- Winds the wire rope that raises and lowers a mast's working head.
- Rope: 4 mm, 3,031 mm of travel, and three turns must always stay on. Pull up to 1,000 N.
- The first sheave is 229 mm away. The rope should leave within about 2.5 degrees of straight.
- Datum: a shoulder on the 25 mm drive shaft. The drum bears on it, and a reducer's hub meets its other end 73 mm along. The sheave's plane is 16.5 mm from the shoulder.
- The shaft has an 8 × 7 mm key, 50 mm long, from 11 to 61 mm; it stands 3 mm proud.
- The rope's end is held by a bought clamp plate with one M8 screw, on the shoulder side.
- Dust, some grease. 200 a year.

The rope angle decides the width. In a single layer, 14 turns would take about 55 mm and leave at over 6 degrees. Three layers of five turns fit a barrel 21 mm wide, and the angle falls to 2.1 degrees.

The barrel is 86 mm. Fifteen turns hold about 4.6 m, enough for the travel and three dead turns. The 124 mm rims stand 8 mm above the top layer, two rope diameters, so the rope can't climb over.

A 45 mm hub fills the rest of the 73 mm, so the drum is clamped between shoulder and reducer. At 52 mm radius the pull makes 52 N m, and the key sees about 33 MPa.

The rope leaves through a 5.5 mm hole in the rim, just above the barrel, to the clamp on an M8 thread at 32 mm radius.

It is turned from a C45 billet, its bore reamed and keyway broached, then zinc plated.

The model, in build123d:

```python
"""Rope drum."""

from functools import cache
from math import radians, sin, tan
from build123d import *

PITCH = {3: 0.5, 4: 0.7, 5: 0.8, 6: 1, 8: 1.25, 10: 1.5, 12: 1.75}  # ISO metric coarse
LEAD = 0.5  # lead-in chamfer
CRADLE_X = 88
CRADLE_T = 8
DRUM_D = 86
DRUM_W = 21
DRUM_RIM_D = 124
DRUM_RIM_T = 6
DRUM_HUB_D = 45
ROPE_X = 36
ROPE_CLAMP_R = 32
DRUM_X = ROPE_X - DRUM_W / 2 - DRUM_RIM_T
SHAFT_D = 25
KEY_W = 8
KEY_HUB = 3.3
WORM_W = 85
WORM_HUB_L = 92
WORM_X = CRADLE_X + CRADLE_T + WORM_W / 2
DRUM_L = WORM_X - WORM_HUB_L / 2 - DRUM_X


def frame(origin, z, x=None):
    """A plane through origin that faces z."""
    return Plane(origin, x_dir=x or ((0, 1, 0) if abs(Vector(z).X) > 0.9 else (1, 0, 0)), z_dir=z)


DOWN = (0, 0, -1)


def profile(corners, plane=Plane.XY):
    """A sketch through corners (u, v) or (u, v, radius)."""
    points, runs = [Vector(c[:2]) for c in corners], []
    for k, (corner, p) in enumerate(zip(corners, points)):
        a, b = (points[k - 1] - p).normalized(), (points[(k + 1) % len(points)] - p).normalized()
        r, half = corner[2] if len(corner) > 2 else 0, radians(a.get_angle(b)) / 2
        runs.append((p + a * r / tan(half), p + (a + b).normalized() * (r / sin(half) - r), p + b * r / tan(half)) if r else (p, p, p))
    with BuildSketch(plane) as sketch:
        with BuildLine():
            for before, run in zip(runs[-1:] + runs, runs):
                if (before[2] - run[0]).length > 1e-6:
                    Line(before[2], run[0])
                if (run[0] - run[2]).length > 1e-6:
                    ThreePointArc(*run)
        make_face()
    return sketch.sketch


def rectangle(w, h, r=0, centre=(0, 0)):
    u, v = centre
    return [(u - w / 2, v - h / 2, r), (u + w / 2, v - h / 2, r), (u + w / 2, v + h / 2, r), (u - w / 2, v + h / 2, r)]


def pad(corners, amount, plane=Plane.XY, mode=Mode.ADD):
    """Extrudes an outline along its plane's normal."""
    extrude(profile(corners, plane), amount=amount, dir=plane.z_dir, mode=mode)


def cut(corners, amount, plane=Plane.XY):
    pad(corners, amount, plane, Mode.SUBTRACT)


def spin(corners, mode=Mode.ADD):
    """Revolves (radius, z) corners about Z."""
    revolve(profile(corners, Plane.XZ), axis=Axis.Z, mode=mode)


def rod(d, length, plane=Plane.XY, points=((0, 0),), mode=Mode.ADD):
    with Locations(plane), Locations(*points):
        Cylinder(d / 2, length, align=(Align.CENTER, Align.CENTER, Align.MIN), mode=mode)


def holes(plane, points, d, depth, sink=0):
    """Holes that go in against the plane's normal; sink is the diameter of a 90 degree countersink."""
    rod(d, depth, plane.offset(-depth), points, Mode.SUBTRACT)
    if sink:
        with Locations(plane), Locations(*points):
            Cone(d / 2, sink / 2, (sink - d) / 2, align=(Align.CENTER, Align.CENTER, Align.MAX), mode=Mode.SUBTRACT)


def tapped(plane, points, size, depth):
    """Blind threads, drilled three pitches deeper."""
    holes(plane, points, size, depth)
    holes(plane, points, round(size - PITCH[size] + 0.001, 1), depth + 3 * PITCH[size])


def keyed_bore(length, plane=Plane.XY):
    """The 25 mm bore and its keyway toward the plane's x."""
    rod(SHAFT_D, length, plane, mode=Mode.SUBTRACT)
    cut(rectangle(SHAFT_D / 2 + KEY_HUB, KEY_W, 0, ((SHAFT_D / 2 + KEY_HUB) / 2, 0)), length, plane)


@cache
def make_rope_drum():
    rim, barrel, hub, far, bore = DRUM_RIM_D / 2, DRUM_D / 2, DRUM_HUB_D / 2, DRUM_RIM_T + DRUM_W, SHAFT_D / 2
    with BuildPart() as part:
        spin([(bore, LEAD), (bore + LEAD, 0), (rim - 1, 0), (rim, 1), (rim, DRUM_RIM_T), (barrel, DRUM_RIM_T), (barrel, far), (rim, far), (rim, far + DRUM_RIM_T - 1), (rim - 1, far + DRUM_RIM_T),
              (hub, far + DRUM_RIM_T), (hub, DRUM_L - 1), (hub - 1, DRUM_L), (bore + LEAD, DRUM_L), (bore, DRUM_L - LEAD)])
        keyed_bore(DRUM_L)
        face = frame((0, 0, 0), DOWN)
        holes(face, [(0, barrel + 3.5)], 5.5, DRUM_RIM_T)  # the rope's end comes out here
        tapped(face, [(-ROPE_CLAMP_R, 0)], 8, 14)
    return part.part


result = make_rope_drum()
```
